- Seals a cast cover to the flank of a robot's turret, against chips and washdown to IP67.
- In mm from the shoulder axis, x forward, z up: the cover's rim follows lines and arcs round R66 at (0, 0) and R14 at (-117, -93), (-117, -144) and (-5, -144). The rim is 2.5 mm wide, but reaches in to R6.75 round each screw, and is left as cast; the face opposite is machined.
- At each screw a 6.5 mm pad on the cover crosses the joint and holds it 1.3 mm open. Pads at (60, 0), (0, 60), (-46, 38.6), (-125, -94), (-123, -150), (0, -150), (29, -84).
- The left flank is the mirror image and should take the same part.
- The cover comes off for service.
- 8,000 a year.

An as-cast rim needs something soft enough to follow it. I use closed-cell foam, 2 mm thick, which the pads squeeze to 1.3 mm, or by 35%. Closed cells keep water from creeping through the strip.

The strip is 5 mm wide, twice the rim, so the rim still lands on foam if the gasket lies a little off. The pads sit too far in for that width, and their holes would break out of its inner edge. The strip therefore swells into an eye round each pad, with 1.9 mm of foam on the hole's inner side and at least 2 mm between hole and outer edge. The holes are 6.7 mm, just clear of the pads.

It is flat with no top or bottom, so turned over it fits the left flank. One steel-rule die cuts both.

CAD program (CadQuery, mm):

```python
"""Turret gasket, drawn flat: x forward, y up (the brief's z), with the shoulder axis at (50, 330)."""

import math
import cadquery as cq

SHOULDER_X, SHOULDER_Z = 50, 330
FOAM = 2
CLEARANCE = {3: 3.4, 4: 4.5, 5: 5.5, 6: 6.6, 8: 9, 10: 11}


def polar(radius, angle, u=0, v=0):
    return u + radius * math.cos(math.radians(angle)), v + radius * math.sin(math.radians(angle))


CHEEK_R = 66
TURRET_SIDE = [(SHOULDER_X, SHOULDER_Z, CHEEK_R), (-67, 237, 14), (-67, 186, 14), (45, 186, 14)]
TURRET_SCREWS = [polar(60, a, SHOULDER_X, SHOULDER_Z) for a in (0, 90, 140)] + [(-75, 236), (-73, 180), (50, 180), (79, 246)]


def tangents(corners, inset=0):
    """For each corner circle (u, v, r): its centre, its radius and the angles at which an outline comes and goes."""
    rings = [((u, v), r - inset) for u, v, r in corners]
    normals = [
        math.degrees(math.atan2(b[1] - a[1], b[0] - a[0]) - math.acos((ra - rb) / math.dist(a, b)))
        for (a, ra), (b, rb) in zip(rings, rings[1:] + rings[:1])
    ]
    return [(c, r, normals[k - 1], normals[k]) for k, (c, r) in enumerate(rings)]


def outline(corners, inset=0):
    """A closed wire of lines and arcs round the circles (u, v, r), anticlockwise; a negative r makes a hollow corner."""
    arcs = []
    for centre, r, come, go in tangents(corners, inset):
        turn = (go - come) % 360 - (360 if r < 0 else 0)
        arcs.append([polar(r, a, *centre) for a in (come, come + turn / 2, go)])
    path = cq.Workplane("XY").moveTo(*arcs[-1][2])
    for start, middle, end in arcs:
        path = path.lineTo(*start).threePointArc(middle, end)
    return path.close()


def pad_diameter(thread):
    return CLEARANCE[thread] + 2


corners = TURRET_SIDE
band = 5
screws = TURRET_SCREWS
hole = pad_diameter(4)
thickness = FOAM

pads = cq.Workplane("XY").pushPoints(screws).circle(hole / 2 + 2).extrude(thickness)
holes = cq.Workplane("XY").pushPoints(screws).circle(hole / 2 + 0.1).extrude(thickness)

result = (
    outline(corners).extrude(thickness)
    .cut(outline(corners, band).extrude(thickness))
    .union(pads)
    .cut(holes)
)
```
